This cover closes the underside of a robot's body, just above an open slot through which a laser scanner looks. Heights are from the ground, x and y from the middle, y rearward.

The body's floor plate has its underside at 188 and M4 threads at (±55, -185), (±165, -30) and (±45, 192). The scanner's top is at 175.3; stay above 178. The base below is 422 x 472 in plan with 65 mm corners, and the pan should carry on its line. Above it, the front shell starts at 189.3 and, behind y = -5, the rear cover at 212.5. Four posts with full-round ends pass through: 45 x 12 at (±140, -176), 68 x 18 at (±146, 131), long sides pointing at (0, -89). Loudspeakers and a warm computer sit inside around y = 72.

It carries only itself, but gets knocked and wiped. 1,500 a year.

A large, shallow, visible shell with wells and vents suits injection moulding. ABS takes knocks and needs no paint; the wall is 2.5 mm throughout.

The underside lies at 181, 5.7 mm over the scanner. Its edge is cut back by a 13 mm chamfer. The rim is 189 high in front and steps up to 212 behind y = -5, so the seams to both covers stay narrow. The sides lean outward by about a degree, for release.

Six wells take the M4 screws from below. Their tops bear on the floor plate, and the heads sit about 2 mm inside the underside. The post openings have 0.5 mm of play all round.

Each side has three rows of vents at y = 72, two slots of 31.5 x 3.2 mm a row, for sound and air. Slides in the mould core them.

The part in CadQuery (millimetres):

```python
"""Body pan."""

import math
import cadquery as cq


def tan(degrees):
    return math.tan(math.radians(degrees))


SIDES = (1, -1)
WALL, SEAM, DRAFT = 2.5, 0.5, 1.5  # all mouldings
PLATE = 2.66
CLEAR = {2.2: 2.6, 2.9: 3.4, 3: 3.4, 3.5: 4, 4: 4.5, 5: 5.5}  # clearance holes by screw size
CUP_D = 11  # wells for sunk screw heads
WHEEL_D = 130
AXLE_Z = WHEEL_D / 2
AXLE_FLATS = 12
TRAVEL = 10
BUFFER_H = 4
SQUEEZE = 0.3
CARRIER_Z = AXLE_Z - AXLE_FLATS / 2 + SQUEEZE
BUSH_FLANGE = (20, 1)
POST_L = 90
FLOOR_TOP = CARRIER_Z - BUSH_FLANGE[1] - TRAVEL - BUFFER_H
DECK_Z = FLOOR_TOP + POST_L
DECK_TOP = DECK_Z + PLATE
CROWN = 1100
BODY_ROWS = [
    (189, 0, 133, -164, 65, 135, 161, 65, 12),
    (212, 0, 132.5, -163.5, 65, 134.5, 160.5, 65, 12),
    (260, 0, 124, -162, 65, 127, 154, 65, 11),
    (300, 0, 115, -151, 70, 121, 149, 65, 9),
    (460, 0, 100, -108, 80, 117, 142, 65, 4),
    (610, 4, 98, -83, 74, 113, 165, 63, 1),
    (745, 8.7, 100, -71, 62, 110, 140, 60, 0.5),
    (786, 8.7, 93, -70, 60, 104, 134, 57, 0.5),
]
LIDAR_Y = -89
FRONT_POST = (45, 12)
FRONT_POST_AT = (140, -176)
REAR_POST = (68, 18)
REAR_POST_AT = (146, 131)
SLOT_POST_L = 51
PAN_Z, PAN_CHAMFER, PAN_RIM, BAND_TOP, BAND_Y = 181, 13, BODY_ROWS[0][0], BODY_ROWS[1][0], -5
BODY_Z = DECK_TOP + SLOT_POST_L
PAN_SCREWS = [(s * x, y) for x, y in ((55, -185), (165, -30), (45, 192)) for s in SIDES]
VENT_Y = 72
VENT_L = 68
VENT_H = 3.2
VENT_WEB = 5
VENT_PITCH = 6.2
BAND_VENT_Z = 195

DOWN = cq.Vector(0, 0, -1)
FORE = cq.Vector(0, -1, 0)
AFT = cq.Vector(0, 1, 0)


def plan(fx, fy, fr, rx, ry, rr, bulge, inset=0):
    """Four corner arcs, joined by crowned front, sides and rear."""
    front, rear = cq.Vector(fx, fy, 0), cq.Vector(rx, ry, 0)
    nose = cq.Vector(0, fy + math.sqrt((CROWN - fr) ** 2 - fx**2), 0)
    tail = cq.Vector(0, ry - math.sqrt((CROWN - rr) ** 2 - rx**2), 0)
    span = (rear - front).Length
    way, side = (rear - front).normalized(), span**2 / (8 * bulge) + fr
    along = ((side - fr) ** 2 - (side - rr) ** 2 + span**2) / (2 * span)
    flank = front + way * along + cq.Vector(-way.y, way.x, 0) * math.sqrt((side - fr) ** 2 - along**2)
    a, b, c, d = ((p - q).normalized() for p, q in ((front, nose), (front, flank), (rear, flank), (rear, tail)))

    def on(centre, radius, toward):
        return centre + toward.normalized() * (radius - inset)

    half = [on(front, fr, a), on(front, fr, a + b), on(front, fr, b), on(flank, side, b + c), on(rear, rr, c), on(rear, rr, c + d), on(rear, rr, d)]
    ring = [*half, on(tail, CROWN, AFT), *(cq.Vector(-p.x, p.y, 0) for p in half[::-1]), on(nose, CROWN, FORE), half[0]]
    return cq.Wire.assembleEdges([cq.Edge.makeThreePointArc(*ring[k : k + 3]) for k in range(0, 16, 2)])


def well(x, y, depth, inset, diameter=CUP_D):
    """A drafted well for a sunk screw, open downward. Grown by the wall, it is the cup behind it."""
    radius = diameter / 2 + inset
    seat = cq.Vector(x, y, BODY_Z - WALL + inset)
    return cq.Solid.makeCone(radius, radius + (depth + inset) * tan(DRAFT), depth + inset, seat, DOWN)


def pan_body(inset=0):
    outline, rim = BODY_ROWS[0][2:], PAN_RIM - 1.5
    slope = math.degrees(math.atan2(rim - PAN_Z, PAN_CHAMFER))
    levels = [(PAN_Z + inset, PAN_CHAMFER + SEAM + inset * tan(slope / 2)), (rim + inset * tan(45 - slope / 2), SEAM + inset), (BAND_TOP + 4, inset - 0.1)]
    sections = [plan(*outline, step).moved(cq.Location(cq.Vector(0, 0, z))) for z, step in levels]
    body = cq.Workplane(obj=cq.Solid.makeLoft(sections, True))
    for x, y in PAN_SCREWS:
        body = body.cut(well(x, y, 10, inset))
    return body


def pan_opening():
    """All above the pan: its rim at the front, its band at the rear."""
    return (
        cq.Workplane("YZ")
        .polyline([(-330, PAN_RIM), (BAND_Y + SEAM, PAN_RIM), (BAND_Y + SEAM + 0.6, BAND_TOP), (330, BAND_TOP), (330, 300), (-330, 300)])
        .close()
        .extrude(350, both=True)
    )


def band_vents():
    """Slots through both sides of the body."""
    half = (VENT_L - VENT_WEB) / 2
    return (
        cq.Workplane("YZ")
        .workplane(offset=190)
        .center(VENT_Y, BAND_VENT_Z + VENT_PITCH)
        .rarray(half + VENT_WEB, VENT_PITCH, 2, 3)
        .slot2D(half, VENT_H)
        .extrude(26)
        .mirror("YZ", union=True)
    )


def post_hole(centre, size, side, play):
    """An opening for a slot post, which stands edge-on to the lidar."""
    x, y = side * centre[0], centre[1]
    angle = math.degrees(math.atan2(y - LIDAR_Y, x))
    return (
        cq.Workplane("XY", origin=(x, y, PAN_Z - 1))
        .slot2D(size[0] + 2 * play, size[1] + 2 * play, angle)
        .extrude(WALL + 2)
    )


pan = pan_body().cut(pan_body(WALL)).cut(pan_opening())
for centre, size in ((FRONT_POST_AT, FRONT_POST), (REAR_POST_AT, REAR_POST)):
    for s in SIDES:
        pan = pan.cut(post_hole(centre, size, s, SEAM))
screw_holes = (
    cq.Workplane("XY", origin=(0, 0, BODY_Z))
    .pushPoints(PAN_SCREWS)
    .circle(CLEAR[4] / 2)
    .extrude(4, both=True)
)
pan = pan.cut(screw_holes).cut(band_vents())

result = pan
```
